A clip-on water tank slides under a robot's tail from behind. At its left tip, this piece must lock it to the chassis by itself and let go at a thumb's push.

Datum: the robot's axis at floor level; x outward, y to the tail.

- Chassis hook: a barb whose tip is at x 132, with its holding face at y 66, looking forward, and a ramp behind it. It reaches down to z 11.5.
- Tank: polycarbonate, outer radius 171.6, wall 1.5. Its thumb opening spans y 74.7 to 95.3, up to z 15.8; the tank's floor is at z 3.5.
- Travel: 3 mm inward, to a stop in the tank.
- Spring: 5 across, along x at y 82, z 6.1, from a seat at x 123.7; 20 long at rest, pushing outward with about 3 N.
- Guide slot in the tank: y 86.1 to 88.1 at the tank's top, z 19.7, open from x 123.7 to 138.5. Its ribs have 0.6° of draft, so it widens downward, to 2.3 mm at the tank's floor.
- Wet hands, drips; 200,000 a year.

Thumb pad, spring seat, guide and catch move together, so I make them one piece. Acetal slides on polycarbonate without grease and doesn't mind water. Everything is one outline drawn upward, from z 3.65 to 15.6, so the mould needs no side cores.

The catch reaches x 134.4, which is 2.4 mm behind the barb's tip. The 3 mm travel frees it with 0.6 mm to spare. Its front corner is slanted: pushed against the hook's ramp, it moves aside by itself and snaps home. In height it overlaps the hook by 4 mm.

The catch sits on a finger 2.6 mm thick, well ahead of the pad, and its load would twist the button. An 18 mm blade in the tank's slot keeps it straight.

A curved band, 2 mm thick, lies behind the tank's wall and stops the button from being pushed out by the spring. The pad fills the opening and stands 0.3 mm proud, with seven grooves for a wet thumb.

The model, in build123d:

```python
"""Left tank button."""

from build123d import *

THIN = 1.5
GAP = 0.3
DRAFT = 0.6
RIM_Z = 22
HOOK_X = 136
HOOK_T = 2.4
HOOK_Y = (55, 70)
HOOK_BARB = 2.8
PIVOT_Y = -55
SPRING_POST_Y = 31
WHEEL_SPRING_D = 7.5
BUTTON = (35, 24)
BUTTON_Z = 51.5
TANK_R = 171.6
CLOTH_Z = 0
CLOTH_T = 2
TANK_Z = CLOTH_Z + CLOTH_T + THIN
TANK_BUTTON_Y = (75, 95)
TANK_LATCH_TRAVEL = 3
TANK_TIP = (123.7, 100)
TURRET_SPRING_Y = (38.8, 56.8)
PLUGS = {"battery": (45, -72.5), "keys": (8, -80), "lidar": (-18, -73.5), "roller": (-46, -73),
         "side brush": (-59, -117), "speaker": (59, -117), "wall": (-50, -128), "pads": (0, -128), "dock": (12, -128)}
for name, (x, y) in {"turbine": (59, -82.5), "wheel": (59, -96.5), "drop": (59, -108.5), "side cliff": (41.5, -128), "bump": (33, -128), "front cliff": (24.5, -128)}.items():
    PLUGS |= {f"left {name}": (x, y), f"right {name}": (-x, y)}


def plan(points, radius=0):
    with BuildSketch() as sketch:
        Polygon(*(points if sum(a[0] * b[1] - a[1] * b[0] for a, b in zip(points, [*points[1:], points[0]])) > 0 else points[::-1]), align=None)
        if radius:
            fillet(sketch.vertices(), radius)
    return sketch.sketch


def oblong(width, length, radius=0, at=(0, 0)):
    with BuildSketch() as sketch:
        with Locations(at):
            if 2 * radius >= length:
                SlotOverall(width, length)
            elif radius:
                RectangleRounded(width, length, radius)
            else:
                Rectangle(width, length)
    return sketch.sketch


def drafted(sketch, z0, z1, draft=DRAFT):
    """The sketch at level z0, run to z1 and narrowing on its way; a negative draft widens it."""
    solid = Solid.extrude(Pos(0, 0, z0) * sketch.faces()[0], (0, 0, z1 - z0))
    if draft:
        sides = [face for face in solid.faces() if abs(face.normal_at().Z) < 0.5]
        solid = solid.draft(sides, Plane((0, 0, z0), z_dir=(0, 0, z1 - z0)), draft)
    return solid


class Prism(BasePartObject):
    """A drafted extrusion."""

    def __init__(self, sketch, z0, z1, draft=DRAFT, mode=Mode.ADD):
        super().__init__(drafted(sketch, z0, z1, draft), align=None, mode=mode)


class Block(Prism):
    """A drafted rib, pad or pocket between two x and two y."""

    def __init__(self, x, y, z0, z1, draft=DRAFT, radius=0, mode=Mode.ADD):
        super().__init__(oblong(abs(x[1] - x[0]), abs(y[1] - y[0]), radius, (sum(x) / 2, sum(y) / 2)), z0, z1, draft, mode)


def about(width, centre=0):
    return centre - width / 2, centre + width / 2


def handed(part, side):
    with BuildPart() as twin:
        add(part)
        if side < 0:
            mirror(about=Plane.YZ, mode=Mode.REPLACE)
    return twin.part


WHEEL_SPRING_ENDS = (PIVOT_Y + 2.1, SPRING_POST_Y - 2.2)
SPRINGS = {  # wire, outside, active coils, free and fitted length, ends
    "wheel": (0.9, WHEEL_SPRING_D, 50, 57.3, round(WHEEL_SPRING_ENDS[1] - WHEEL_SPRING_ENDS[0], 1), "hooks"),
    "bin": (0.45, 5, 11, 26, BUTTON_Z - BUTTON[1] / 2 - RIM_Z, "closed"),
    "tank": (0.45, 5, 13, 29, 20, "closed"),
    "turret": (0.45, 4.5, 13, 27, round(TURRET_SPRING_Y[1] - TURRET_SPRING_Y[0], 1), "closed"),
}
TANK_BUTTON_Z, TANK_SPRING_Y, TANK_BLADE_Y = (TANK_Z + 0.15, 15.6), 82, (86.1, 88.1)
CATCH_X = HOOK_X - HOOK_T / 2 - HOOK_BARB - 0.5  # the inner side of the room that the chassis's hook needs
side = 1

(front, back), (low, high), hook_end = TANK_BUTTON_Y, TANK_BUTTON_Z, HOOK_Y[1]
finger = CATCH_X - 2.6
with BuildPart() as button:
    with BuildSketch(mode=Mode.PRIVATE) as outline:
        Circle(TANK_R - THIN - 0.1)
        Circle(TANK_R - THIN - 2.1, mode=Mode.SUBTRACT)
        add(plan([(finger, hook_end - 8), (CATCH_X + 1, hook_end - 8), (CATCH_X + 2.9, hook_end - 5.4), (CATCH_X + 2.9, hook_end - 4.2), (CATCH_X, hook_end - 4.2), (CATCH_X, hook_end + 1.6),
                  (153.5, hook_end + 1.6), (152, hook_end + 4.2), (finger, hook_end + 4.2)]))
        add(oblong(3.6, 7, 0, (TANK_TIP[0] + SPRINGS["tank"][4] + 1.8, TANK_SPRING_Y)))
        add(plan([(TANK_TIP[0] + TANK_LATCH_TRAVEL + GAP, TANK_BLADE_Y[0]), (145, TANK_BLADE_Y[0]), (144, TANK_BLADE_Y[1]), (TANK_TIP[0] + TANK_LATCH_TRAVEL + GAP, TANK_BLADE_Y[1])]))  # the blade that guides it
        add(plan([(finger, 50), (140, 50), (140, hook_end + 1.6), (170, hook_end + 1.6), (170, back + 2.5), (TANK_TIP[0], back + 2.5), (TANK_TIP[0], front), (finger, front)]), mode=Mode.INTERSECT)
    Prism(outline.sketch, low, high)
    with BuildSketch(mode=Mode.PRIVATE) as pad:
        Circle(TANK_R + 0.3)
        Circle(TANK_R - THIN - 1, mode=Mode.SUBTRACT)
        add(oblong(60, back - front, 0, (150, (front + back) / 2)), mode=Mode.INTERSECT)
    Prism(pad.sketch, low, high)
    # Grip grooves
    with Locations(*(Rot(0, 0, 27 + 0.95 * k) * Pos(TANK_R + 0.3, 0) for k in range(7))):
        Block(about(1), about(1.2), low + 1, high + 1, -DRAFT, mode=Mode.SUBTRACT)

result = handed(button.part, side)
```
